- What it does: pads the front strut of an above-knee socket against the thigh, and covers the screw heads and the metal bar in the strut's face.
- Datum: the strut's pivot; z up the strut, y outward.
- The strut's face is flat, at y 16.5, and 44 mm wide. From there the sides slope back at 45 degrees, to the strut's full width of 52.6 mm. Its top edge is at z 78 with corners of R11.
- A channel 20.1 mm wide runs up the middle of the face. The metal bar in it begins at z 34, where it lies 6 mm deep, and comes to 0.5 mm deep at z 74. Two screw heads lie in holes of 8.2 mm, at x ±17.5 and z 69.
- Below, a soft wedge pad ends in a ledge at z 21.5, with a ridge at y 8 that the two pads' surfaces should share within a millimetre.
- Above, a sliding cuff comes down to z 87.
- Load: up to 735 N from the limb at each step, when the wearer leans.
- Sweat; taken off for washing and to reach the screws.
- 40 a year.

Because the face behind it is flat, this pad can be cut from closed-cell foam sheet without any forming. Closed cells do not soak up sweat. It is held by self-adhesive hook and loop, so it peels off for washing and uncovers the screws.

The sheet is 6 mm thick. Closed hook and loop adds about 2.5 mm behind it, which puts the surface at y 8, level with the ridge of the wedge below. With a sheet of 8 mm it would stand at y 6, 2 mm from the ridge instead of within one. The lower edge is at z 22, just above the ledge.

The metal edge must not touch the thigh, so the pad stands out by 3 mm at each side and 5 mm at the top. That makes it 58.6 mm wide and 61 mm high, and leaves 4 mm under the cuff at its lowest. Corners of 13 mm at the top and 7 mm at the bottom avoid points that would peel. Only the flat on each side of the channel backs the foam closely: two strips of 12 mm by 56 mm, less the screws' holes, or some 1,220 mm². With 735 N on them, the foam there carries a mean of about 600 kPa at the peak. A soft grade would bottom out, so the sheet has to be firm EVA.

CAD program (CadQuery, mm):

```python
"""Front pad.

Here y runs up the strut from its pivot; z points outward, and is 0 at the pad's back.
"""

import cadquery as cq

PAD_T, PAD_LOW, PAD_SIDE, PAD_OVER, PAD_CORNERS = 6, 22, 3, 5, (7, 13)
FRONT_HALF, FRONT_TOP = 26.3, 78

thickness = PAD_T  # 2.5 mm of closed hook and loop behind it brings its surface level with the wedge's ridge

half = FRONT_HALF + PAD_SIDE
pad = (
    cq.Workplane("XY", origin=(0, PAD_LOW, -thickness))
    .box(2 * half, FRONT_TOP + PAD_OVER - PAD_LOW, thickness, centered=(True, False, False))
    .edges("|Z and <Y")
    .fillet(PAD_CORNERS[0])
    .edges("|Z and >Y")
    .fillet(PAD_CORNERS[1])
)

result = pad
```
